Design the cover that keeps incubator damp off a small gear motor. The datum is the motor's axis at the face of its mounting plate.

The gearbox is 16 mm across and 13 long. Behind it the can is 15.4 mm across, with flats 12 mm apart at top and bottom, and its terminals end at 33.6 mm. A sleeve that ties the leads to the can starts at 19.6 mm. Two 1 mm leads must come out underneath through a rubber seal made for a 4 mm hole. A 16 x 1.8 O-ring sits on the gearbox against the plate.

The plate has two 2.4 mm holes, 6.5 mm to each side and 12.5 mm below the axis. A latch swings back to rest on the cover, 10.6 mm above the axis and 4 mm from the plate; closer in, 11.2 mm is free. There are 15.4 mm below and 37 lengthwise. Make 400 a year.

A closed cup with a flange does the job. Its 18.4 mm bore clears the gearbox, and 35.5 mm of depth leaves 1.9 mm behind the terminals. With a 1.4 mm wall the cup is 21.2 mm across, which puts its top at the 10.6 mm where the latch must rest.

At the mouth the bore opens to 19 mm for 2.4 mm. That leaves 1.5 mm for the 1.8 mm O-ring, a squeeze of 17%, and a small chamfer leads the ring in. The leads' hole is 16.5 mm from the plate, in the free stretch between gearbox and sleeve.

The flange is 2 mm thick and reaches down past the cup, so the screws stand outside the sealed room and their heads clear its wall.

I mill it from acetal, which takes up little water. At 400 a year a mould isn't needed. The closed end has a 2 mm radius.

The model, in build123d:

```python
"""Motor cover."""

from build123d import *

ON_FLOOR = (Align.CENTER, Align.CENTER, Align.MIN)
BODY_BOTTOM = -15.5
LEAD_IN = 0.3
NECK_R = 11
NECK_BOTTOM = BODY_BOTTOM + 0.3
NECK_CORNER = 1.5
NECK_SCREWS = [(-6.5, -12.5), (6.5, -12.5)]
HOOD_D, HOOD_L, HOOD_BORE, HOOD_FLOOR, HOOD_FLANGE, HOOD_R = 21.2, 37, 18.4, 1.5, 2, 2
GLAND_D = 19
GLAND_L = 2.4
WIRE_SEAL_AT = 16.5
WIRE_SEAL_HOLE = 4
M2_CLEAR = 2.4


def arch(radius, bottom, corner=0):
    """A round top about the shaft on straight sides."""
    with BuildSketch() as outline:
        Rectangle(2 * radius, -bottom, align=(Align.CENTER, Align.MAX))
        if corner:
            fillet(outline.vertices().group_by(Axis.Y)[0], corner)
        Circle(radius)
    return outline.sketch


with BuildPart() as cover:
    Cylinder(HOOD_D / 2, HOOD_L, align=ON_FLOOR)
    fillet(cover.edges().group_by(Axis.Z)[-1], HOOD_R)
    extrude(arch(NECK_R, NECK_BOTTOM, NECK_CORNER), amount=HOOD_FLANGE)
    with Locations(-Plane.XY):
        Hole(HOOD_BORE / 2, HOOD_L - HOOD_FLOOR)
        CounterSinkHole(GLAND_D / 2, GLAND_D / 2 + LEAD_IN, GLAND_L, 90)
    with Locations(Plane((0, -HOOD_D / 2, WIRE_SEAL_AT), z_dir=(0, -1, 0))):  # the motor's leads leave underneath
        Hole(WIRE_SEAL_HOLE / 2, HOOD_D / 2)
    with Locations(*NECK_SCREWS):
        Hole(M2_CLEAR / 2)

result = cover.part
```
